A two-slot PCIe card is held to the server's rear wall by this part, which also lets out its 15 l/s of cooling air. Measure x forward from the board's component face, y from its finger tips, z outward from the part's inner face. The standard asks for 0.86 mm sheet; tongues 10.19 mm wide at x 6.37 and 26.69, with tips 120.02 mm below the flange's underside at y 104.86; a flange reaching 11.43 mm out from the outer face; and 4.42 mm screw openings at x −2.84 and 17.48, 5.08 mm out from the same face.

The card's front is at x 34.8. Its air duct spans y 17 to 108 and x 7 to 33. Countersunk M2.5 screws, with heads 4.7 mm wide and 1.4 mm deep, enter the card at x 6.2 and 29.1, y 17.3 and 99.5, where its end face lies at z −0.8. No head may stand out from the outer face. The part earths the card; 100,000 are made yearly.

Thin sheet with a bend and a pressed panel, in this number, is progressive-die work. DC01 steel forms well, and nickel keeps it conductive and free of rust.

A 1.4 mm head cannot sink into 0.86 mm sheet. The panel round the vent is therefore pressed in by 0.8 mm, onto the card's end face. With 4 mm countersinks the heads finish 0.15 mm below the outer face.

The vent is one opening, 25.6 x 84.7 mm. About 1,900 mm² of it lies over the duct, and the air leaves there at about 8 m/s. Lugs of 3.5 mm radius at its corners carry the screws.

The flange bends out with a 0.6 mm inside radius. One chassis screw has an open slot, the other a round hole; two vees with turned ears lie between and beside them. The tongues are kicked by 5 degrees over their last 5 mm, to lead into the chassis.

The plate stops level with the card's front and is 35.4 mm wide. A full two-slot plate is 38.74 mm, so a slit stays open in the chassis.

The model, in CadQuery:

```python
"""Bracket."""

from math import radians, tan
import cadquery as cq

TOP = 111.15
FACE = 34.8
MIDDLE = 58.4  # of the vent
BRACKET_T, BRACKET_H, BEND_R, SLOT_PITCH = 0.86, 120.02, 0.6, 20.32
FLANGE_Y = 104.86
TIP_Y = FLANGE_Y - BRACKET_H
FLANGE_L, FLANGE_FROM, FLANGE_TO, FLANGE_STEP = 11.43, -6.01, 33.36, 3.94
CHASSIS_SCREW_X, CHASSIS_SCREW_Z, CHASSIS_SCREW_D = -2.84, 5.08, 4.42
PLATE_FROM = CHASSIS_SCREW_X + CHASSIS_SCREW_D / 2
VEE_X, VEE_W, VEE_Z, VEE_ANGLE = 3.13, 3.05, 7.24, 30
EAR_ANGLE, EAR_FLAP = 45, [(1.2, 0), (4.4, 0), (3.8, 1.3), (2.6, 1.3)]
TONGUE_X, TONGUE_W, TONGUE_H, TONGUE_R, CROTCH_H = 6.37, 10.19, 7.27, 1.91, 11.8
KICK_L, KICK_ANGLE, KICK_R = 5.07, 5, 2
VENT_X, VENT_W, VENT_H, VENT_LUG = 17.65, 25.6, 84.7, 3.5
SUNK_W, SUNK_H, SUNK_R, SUNK = 28.2, 87.5, 2.6, 0.8
VENT_SCREW_DX, VENT_SCREW_DY, COUNTERSINK = 22.9, 82.2, 4
VENT_SCREWS = [(VENT_X + i * VENT_SCREW_DX / 2, MIDDLE + j * VENT_SCREW_DY / 2) for i in (-1, 1) for j in (-1, 1)]
M_CLEAR = 2.7


def outline(points):
    """A sketch from corners (x, y) or (x, y, radius)."""
    corners = [p[:2] for p in points]
    sketch = cq.Sketch().polygon([*corners, corners[0]])
    for x, y, *radius in points:
        if radius and radius[0]:
            sketch = sketch.reset().vertices(cq.selectors.NearestToPointSelector((x, y, 0))).fillet(radius[0])
    return sketch.reset()


def bracket_edge(top):
    """The plate's outline, from the height top on one side round the tongues to the other."""
    a, b, c, d = [TONGUE_X + i * SLOT_PITCH + j * TONGUE_W / 2 for i in (0, 1) for j in (-1, 1)]
    left, root, step = PLATE_FROM, TIP_Y + TONGUE_H, FLANGE_Y - FLANGE_STEP
    return [(left, top, 0), (left, root + a - left, 1), (a, root, 1), (a, TIP_Y, TONGUE_R), (b, TIP_Y, TONGUE_R), (b, root, 1),
            ((b + c) / 2, TIP_Y + CROTCH_H, 0.6), (c, root, 1), (c, TIP_Y, TONGUE_R), (d, TIP_Y, TONGUE_R), (d, root, 1),
            (FACE, root + FACE - d, 1), (FACE, step, 0.6), (FLANGE_TO, step + FACE - FLANGE_TO, 0.6), (FLANGE_TO, top, 0)]


def flange_edge(root):
    """The flange's outline in x and z, from the depth root; its vees are where the ears turn down."""
    tip, slot = BRACKET_T + FLANGE_L, BRACKET_T + CHASSIS_SCREW_Z
    flare, r = (FLANGE_L - VEE_Z) * tan(radians(VEE_ANGLE)), CHASSIS_SCREW_D / 2
    vees = [(VEE_X + i * SLOT_PITCH + side * (VEE_W / 2 + wide), z) for i in (1, 0)
            for side, wide, z in ((1, flare, tip), (1, 0, BRACKET_T + VEE_Z), (-1, 0, BRACKET_T + VEE_Z), (-1, flare, tip))]
    return [(FLANGE_TO, root), (FLANGE_TO, tip, 1), *vees, (FLANGE_FROM, tip, 1.5), (FLANGE_FROM, slot + r, 0.6),
            (PLATE_FROM, slot + r, r), (PLATE_FROM, root)]


def make_vent(depth):
    lugs = cq.Workplane("XY", origin=(0, 0, -depth)).pushPoints(VENT_SCREWS).circle(VENT_LUG).extrude(2 * depth)
    return (
        cq.Workplane("XY", origin=(VENT_X, MIDDLE, -depth))
        .rect(VENT_W, VENT_H)
        .extrude(2 * depth)
        .cut(lugs)
        .edges("|Z")
        .fillet(0.6)
    )


def make_ear():
    bend = (
        cq.Workplane("XZ")
        .moveTo(EAR_FLAP[0][0], -BRACKET_T)
        .rect(EAR_FLAP[1][0] - EAR_FLAP[0][0], BRACKET_T, centered=False)
        .revolve(EAR_ANGLE, (0, BEND_R, 0), (1, BEND_R, 0))
    )
    flap = (
        cq.Workplane("XY")
        .polyline(EAR_FLAP)
        .close()
        .extrude(-BRACKET_T)
        .rotate((0, 0, BEND_R), (1, 0, BEND_R), EAR_ANGLE)
    )
    return bend.union(flap)


t, kick = BRACKET_T, radians(KICK_ANGLE)

# side view: kicked tongues, plate and bend
knee, drop = TIP_Y + KICK_L, KICK_L * tan(kick)
side_view = outline([(TIP_Y, -drop), (knee, 0, KICK_R), (FLANGE_Y + t, 0, BEND_R + t), (FLANGE_Y + t, t + BEND_R + 0.1),
                     (FLANGE_Y, t + BEND_R + 0.1), (FLANGE_Y, t, BEND_R), (knee, t, KICK_R + t), (TIP_Y, t - drop)])
plate = cq.Workplane("XY", origin=(0, 0, -FLANGE_L)).placeSketch(outline(bracket_edge(TOP))).extrude(2 * FLANGE_L)
bracket = (
    cq.Workplane("YZ", origin=(FLANGE_FROM, 0, 0))
    .placeSketch(side_view)
    .extrude(FACE - FLANGE_FROM)
    .intersect(plate)
)

flange = (
    outline(flange_edge(t + BEND_R + 0.1))
    .push([(CHASSIS_SCREW_X + SLOT_PITCH, t + CHASSIS_SCREW_Z)])
    .circle(CHASSIS_SCREW_D / 2, mode="s")
    .reset()
)
bracket = bracket.union(cq.Workplane("XZ", origin=(0, FLANGE_Y, 0)).placeSketch(flange).extrude(-t))

ear = (
    make_ear()
    .rotate((0, 0, 0), (0, 0, 1), 90 - VEE_ANGLE)
    .rotate((0, 0, 0), (1, 0, 0), 90)
    .translate((VEE_W / 2, 0, 0))
)
for i in (0, 1):
    vee = (VEE_X + i * SLOT_PITCH, FLANGE_Y, t + VEE_Z)
    bracket = bracket.union(ear.translate(vee)).union(ear.mirror("YZ").translate(vee))

# the sunk panel
panel = (
    cq.Workplane("XY", origin=(VENT_X, MIDDLE, 0))
    .rect(SUNK_W - 2 * SUNK_R, SUNK_H - 2 * SUNK_R)
    .offset2D(SUNK_R + SUNK)
    .extrude(-SUNK, taper=45)
)
bracket = bracket.union(panel).cut(panel.translate((0, 0, t))).cut(make_vent(t + SUNK))

result = (
    bracket.copyWorkplane(cq.Workplane("XY", origin=(0, 0, t - SUNK)))
    .pushPoints(VENT_SCREWS)
    .cskHole(M_CLEAR, COUNTERSINK, 90)
)
```
